- **Purpose:** cover the flush head of a fibre rivet on the big-toe prong of a prosthetic foot, and keep dirt and water off its rim.
- **Surface:** the top of the prong, smooth, falling gently toward the toe and curved in that direction only. x runs forward and y sideways, from the point where the leg's axis passes 105 mm above the floor.
- **Rivet head:** 13 mm across, centred at x = 122, y = −13.
- **Prong edges:** a straight slot at y = −1.6 on one side. On the other, a shallow curve through y = −24.7 at x = 80, −25.1 at x = 110 and −24.1 at x = 130. Both edges may be rounded by 0.6 mm.
- **Motion:** the prong flexes at every step, inside a close-fitting cosmetic shell.
- **Quantity:** 1,500 a year, applied by hand.

The surface curves one way only, so a flat sheet lies on it without creases and needs no forming. I use self-adhesive PET, 0.2 mm thick: it bends with the prong, stands water and adds almost nothing under the shell.

The outline follows the prong 0.6 mm inside its edges. The film then ends on the flat and has no rounded edge to lift from. That makes it about 22 mm wide.

It runs from x = 80.5 to 130.5, which carries it 2 mm past the front of the rivet head. Both ends are cut straight across. The fitter lines the film up by eye against slot and edge, but these place it sideways only. Lengthwise, a slip of 2 mm to the rear would bare the rim, so he first marks the prong 2 mm ahead of the rivet head and lays the front end to that mark.

A steel-rule die cuts the shape in one stroke and is cheap enough for this number.

The four corners are rounded to 3 mm, because square corners are the first to lift as the prong flexes and the shell rubs. The rivet head stays covered: between its corners the front end is still straight for about 15 mm, and the head is 13 mm across.

CAD program (FreeCAD, mm):

```python
"""Inner film."""

import math

import FreeCAD as App
import Part
from FreeCAD import Vector

BUILD_HEIGHT = 105
LEAN = 2  # without the shoe's heel under it, the leg's axis leans back
SEAT_X = -18.5  # the shank's front face, behind the leg's axis
BEND_Z = -26
BEND_R = 62
BEND_ANGLE = 82
KEEL_TOP = [(66, 15), (106, 9.4), (132, 7.3), (148, 7), (166, 8.6)]  # x, z
EDGE_R = 0.6
WAIST_W = 48
SLOT_W = 3.2
BIG_TOE = [(60, -WAIST_W / 2, 400), (110, -25.8, 380), (143, -23, 90)]
FILM_X = (80.5, 130.5)
FILM_T = 0.2
FILM_CORNER_R = 3  # square corners would be the first to lift
BEND_CENTRE = (SEAT_X + BEND_R, BEND_Z)
ROOM = 200  # larger than any piece


def turned(x, z, angle):
    """A vector in side view, turned from x towards z."""
    return App.Rotation(Vector(0, -1, 0), angle).multVec(Vector(x, 0, z))


def on_floor(x, z):
    """A point given about the leg's axis, as x and height over the floor."""
    return turned(x, z, LEAN) + Vector(0, 0, BUILD_HEIGHT)


def in_bend(centre, radius, angle):
    """A point of the keel's bend, so many degrees below the shank."""
    return on_floor(*centre) + turned(-radius, 0, LEAN + angle)


def tangent_at(angle):
    return turned(0, -1, LEAN + angle)


def keel_top():
    """The keel's upper face from the bend to the toes, in side view."""
    start, (x0, z0), (x1, z1) = in_bend(BEND_CENTRE, BEND_R, BEND_ANGLE), *KEEL_TOP[-2:]
    curve = Part.BSplineCurve()
    curve.interpolate(
        Points=[start] + [Vector(x, 0, z) for x, z in KEEL_TOP],
        InitialTangent=tangent_at(BEND_ANGLE),
        FinalTangent=Vector(x1 - x0, 0, 1.6 * (z1 - z0)),
    )
    return curve.toShape()


def film_outline():
    """The inner half of the cover film from above; it stops short of the keel's eased edges."""
    before, corner, after = [Vector(x, y, 0) for x, y, r in BIG_TOE]
    corner_r = BIG_TOE[1][2]
    d0 = (corner - before).normalize()
    d1 = (after - corner).normalize()
    normal = Vector(-d0.y, d0.x, 0)
    setback = corner_r * math.tan(d0.getAngle(d1) / 2)
    centre = corner - d0 * setback + normal * corner_r
    radius = corner_r - EDGE_R

    def on_arc(x):
        return Vector(x, centre.y - math.sqrt(radius**2 - (x - centre.x) ** 2), 0)

    x0, x1 = FILM_X
    inner_y = -SLOT_W / 2 - EDGE_R
    arc_start = centre - normal * radius
    arc_end = on_arc(x1)
    outer_start = arc_start + d0 * ((x0 - arc_start.x) / d0.x)
    inner_start, inner_end = Vector(x0, inner_y, 0), Vector(x1, inner_y, 0)
    return Part.Face(Part.Wire([
        Part.LineSegment(outer_start, arc_start).toShape(),
        Part.Arc(arc_start, on_arc((arc_start.x + x1) / 2), arc_end).toShape(),
        Part.LineSegment(arc_end, inner_end).toShape(),
        Part.LineSegment(inner_end, inner_start).toShape(),
        Part.LineSegment(inner_start, outer_start).toShape(),
    ]))


under = keel_top()
over = under.translated(Vector(0, 0, FILM_T))
under_start, under_end = [under.valueAt(p) for p in under.ParameterRange]
over_start, over_end = [p + Vector(0, 0, FILM_T) for p in (under_start, under_end)]
section = Part.Face(Part.Wire([
    under,
    Part.LineSegment(under_end, over_end).toShape(),
    over,
    Part.LineSegment(over_start, under_start).toShape(),
]))
sheet = section.extrude(Vector(0, -ROOM, 0))

block = film_outline().extrude(Vector(0, 0, ROOM))
corners = [
    e for e in block.Edges
    if abs(e.Length - ROOM) < 1e-4 and min(abs(e.CenterOfMass.x - x) for x in FILM_X) < 1e-4
]
block = block.makeFillet(FILM_CORNER_R, corners)

result = sheet.common(block)
Part.show(result)
```
